- Seals and drives a regulator's sliding sleeve, which rises 3.5 mm and must feel changes of about 3 kPa.
- Datum: the faces of sleeve and housing against which this part is clamped from below, level when the sleeve is down.
- Sleeve: 22 mm flange, its top at +2.2 mm. Housing: 30 mm bore, flat roof at +5.9 mm. The lower edges of flange and bore, at the datum, are chamfered by 0.3 mm.
- Clamping pockets under the datum, 1.6 mm deep: 16 to 19 mm in diameter on the sleeve, 31 to 34 mm in the housing. The lips between pockets and gap will be set to this part's thickness.
- Pressure from below: 21 to 28 kPa in use, up to 400 kPa with the sleeve fully up. Reverse pressure lays the part on a floor.
- Water with up to 50% glycol, -20 to 120 °C.
- 50,000 a year.

To feel 3 kPa, the part must roll and not stretch. It is one fold of soft EPDM, 40 Shore A, compression moulded. The fold fills the 4 mm gap between flange and housing and stands 4 mm high. As the sleeve rises 3.5 mm the crown rises half as far, to 5.75 mm, just under the roof.

The web is 0.8 mm, without fabric. Free at 400 kPa it would carry 0.4 x 2/0.8 = 1 MPa and balloon. It can stay plain because that pressure comes only with the sleeve up, when the fold lies on the roof.

Round the flange's lower edge the upper face has the same 0.3 mm radius as at the outer corner. The lower face has a 1.1 mm radius about the same centre, so the web keeps its 0.8 mm. A sharp upper corner would leave only 1.1 - 0.3 x 1.414 = 0.68 mm, and with the sleeve up the fold bends right beside it. It would crack there first.

Both edges end in beads 1 mm wide and 2 mm high. The 1.6 mm pockets squeeze them by 20%, and the 1.5 mm pocket width gives the rubber somewhere to go. The beads hook behind the lips, so the grip doesn't depend on pinching the thin web.

The model, in CadQuery:

```python
"""Diaphragm. One rolling fold between two beads, 40 Shore A. With the sleeve fully up, the fold lies on the housing's unbroken roof;
reverse pressure lays it on the floor below. No gap beside it is over 0.3."""

import cadquery as cq

PLAY = 0.1
STEP_D = 16
FOLD_D = (22, 30)
FOLD_H = 2
FOLD_R = 0.3
WEB_T = 0.8
BEAD_W = 1
BEAD_H = 2
BEAD_ROOM = 1.5
RING_LIP = 0.5
INNER_LIP_D, OUTER_LIP_D = STEP_D + 2 * BEAD_ROOM, FOLD_D[1] + 2 * RING_LIP
BEADS = [INNER_LIP_D / 2 - PLAY / 2 - BEAD_W, OUTER_LIP_D / 2 + PLAY / 2]  # their inner radii

inner, outer = (d / 2 for d in FOLD_D)

diaphragm = (
    cq.Workplane("XZ")
    # upper face
    .moveTo(BEADS[0], 0)
    .lineTo(inner - FOLD_R, 0)
    .tangentArcPoint((inner, FOLD_R), relative=False)
    .lineTo(inner, FOLD_H)
    .tangentArcPoint((outer, FOLD_H), relative=False)
    .lineTo(outer, FOLD_R)
    .tangentArcPoint((outer + FOLD_R, 0), relative=False)
    .lineTo(BEADS[1] + BEAD_W, 0)
    # outer bead
    .lineTo(BEADS[1] + BEAD_W, -BEAD_H)
    .lineTo(BEADS[1], -BEAD_H)
    .lineTo(BEADS[1], -WEB_T)
    # lower face
    .lineTo(outer + FOLD_R, -WEB_T)
    .tangentArcPoint((outer - WEB_T, FOLD_R), relative=False)
    .lineTo(outer - WEB_T, FOLD_H)
    .tangentArcPoint((inner + WEB_T, FOLD_H), relative=False)
    .lineTo(inner + WEB_T, FOLD_R)
    .tangentArcPoint((inner - FOLD_R, -WEB_T), relative=False)
    .lineTo(BEADS[0] + BEAD_W, -WEB_T)
    # inner bead
    .lineTo(BEADS[0] + BEAD_W, -BEAD_H)
    .lineTo(BEADS[0], -BEAD_H)
    .close()
    .revolve(360, (0, 0, 0), (0, 1, 0))
)

result = diaphragm
```
